- Encloses motor, valve and electronics on three sides. It is lowered over them and lifted off for service.
- Datum: chuck axis, table at z 0, tower toward -x.
- Base sides at y ±53 up to z 27, with M3 threads at x -229 and -188.5, z 23.
- The fourth side is a fixed wall, x -182.7 to -181.2, y ±51.5, up to z 133.2. Its top needs holding both ways. A lead slot at z 52 opens at its -y edge and must be shut.
- A connector plate, 86 x 108 mm, lies on top at z 133.5, with M3 screws at x -257 and -189, y ±49.
- A vacuum switch with a 33 mm bezel needs a 31 mm square opening in the -y side, at x -209, z 104.5.
- Another unit begins at x -178.
- Visible, wiped clean. 200 a year.

A U of 1 mm 304 sheet goes round the end and both sides, cut on the laser, bent and polished. It measures 86 x 108 mm outside, flush with the connector plate.

The open edges turn in by 6 mm, to y ±48. These returns lie 0.2 mm outside the fixed wall and cover the mouth of its lead slot. At the top, 9.5 mm lips turn in from the sides and end 0.4 mm short of the wall's inner face. Between lips and returns the wall's top can't move far either way.

The lips also carry the connector plate. Sheet of 1 mm is too thin to tap, so they have 4.2 mm holes for pressed-in M3 nuts. These holes end only 0.9 mm from the bend, where 1 mm sheet needs at least 2 mm, and bending would pull them out of round. The laser therefore cuts them as 2 mm pilots, which end 2 mm from the bend, and they are drilled out to 4.2 mm after bending. The model has the finished holes, so the flat pattern taken from it is given the pilots instead. Below, the sides run down over the base as tabs to z 17.5, where two screws a side hold the cover. All four can be reached from outside.

The model, in build123d:

```python
"""Tower cover."""

from build123d import *

CLEAR = {2: 2.4, 2.5: 2.9, 3: 3.4, 4: 4.5}
SHEET, PANEL = 1, 1.5                          # covers, load-bearing sheet; inside bend radii equal the thickness
CLINCH_D = 4.2
HALF_W = 53
DECK_Z = 27
TOWER_X, TOWER_Y, TOWER_Z = (-266, -180), HALF_W + SHEET, 135
TOWER_TAB_X = -238
TOWER_TAB_Z = 17.5
TOWER_SCREWS = [(-229, 23), (-188.5, 23)]
TOWER_LIP_Y, TOWER_RETURN_Y, RELIEF = 44.5, 48, 0.5
LID_SCREWS = [(x, s * 49) for x in (-257, -189) for s in (-1, 1)]
SWITCH = (-209, 104.5)
SWITCH_HOLE = 31
FRAME_X = (-264, -181.2)
UP = (Align.CENTER, Align.CENTER, Align.MIN)
PX = (1, 0, 0)
PY = (0, 1, 0)
PZ = (0, 0, 1)
NZ = (0, 0, -1)


def level(points, z, about=(0, 0)):
    return [(about[0] + x, about[1] + y, z) for x, y in points]


def upright(points, y):
    return [(x, y, z) for x, z in points]


def at(point, way=PZ):
    return Plane(point, z_dir=way).location


def drill(points, way, d, depth, sink=0):
    """Holes from points along way; sink is the diameter of a 90 degree countersink."""
    with Locations(*[at(p, way) for p in points]):
        Cylinder(d / 2, depth, align=UP, mode=Mode.SUBTRACT)
        if sink:
            Cone(sink / 2, d / 2, (sink - d) / 2, align=UP, mode=Mode.SUBTRACT)


def patch(x0, x1, y0, y1, r=0):
    with BuildSketch() as shape:
        with Locations(((x0 + x1) / 2, (y0 + y1) / 2)):
            RectangleRounded(x1 - x0, y1 - y0, r) if r else Rectangle(x1 - x0, y1 - y0)
    return shape.sketch


def rise(sketch, z0, z1, mode=Mode.ADD):
    extrude(Plane.XY.offset(z0) * sketch, amount=z1 - z0, dir=PZ, mode=mode)


def across(sketch, y0, y1, mode=Mode.ADD):
    """Extrudes a sketch drawn in x and z along y."""
    extrude(Plane.XZ.offset(-y0) * sketch, amount=y1 - y0, dir=PY, mode=mode)


def along(sketch, x0, x1, mode=Mode.ADD):
    """Extrudes a sketch drawn in y and z along x."""
    extrude(Plane.YZ.offset(x0) * sketch, amount=x1 - x0, dir=PX, mode=mode)


def folded(middle, t):
    """The section of sheet t thick that follows the middle line, bent at an inside radius of t."""
    with BuildSketch() as section:
        with BuildLine():
            FilletPolyline(*middle, radius=1.5 * t)
        trace(line_width=t)
    return section.sketch


BEND = 2 * SHEET
LID_Z = TOWER_Z - PANEL
WALL_Z = (DECK_Z + 0.2, LID_Z - BEND - RELIEF)
LIP_X = (TOWER_X[0] + BEND + RELIEF, FRAME_X[1] - PANEL - 0.4)

(x0, x1), y, h = TOWER_X, TOWER_Y - SHEET / 2, SHEET / 2
with BuildPart() as cover:
    rise(folded([(x1 - h, -TOWER_RETURN_Y), (x1 - h, -y), (x0 + h, -y), (x0 + h, y), (x1 - h, y), (x1 - h, TOWER_RETURN_Y)], SHEET), *WALL_Z)
    along(patch(-TOWER_Y + BEND + RELIEF, TOWER_Y - BEND - RELIEF, WALL_Z[1], LID_Z), x0, x0 + SHEET)
    for s in (-1, 1):
        along(folded([(s * y, WALL_Z[1]), (s * y, LID_Z - h), (s * TOWER_LIP_Y, LID_Z - h)], SHEET), *LIP_X)
        across(patch(TOWER_TAB_X, LIP_X[1], TOWER_TAB_Z, WALL_Z[0]), s * y - h, s * y + h)
        drill(upright(TOWER_SCREWS, s * HALF_W), (0, s, 0), CLEAR[3], SHEET)
    across(patch(SWITCH[0] - SWITCH_HOLE / 2, SWITCH[0] + SWITCH_HOLE / 2, SWITCH[1] - SWITCH_HOLE / 2, SWITCH[1] + SWITCH_HOLE / 2), -TOWER_Y, -HALF_W, Mode.SUBTRACT)
    drill(level(LID_SCREWS, LID_Z), NZ, CLINCH_D, BEND)   # finished size: 2 mm pilots in the flat sheet, drilled out after bending

result = cover.part
```
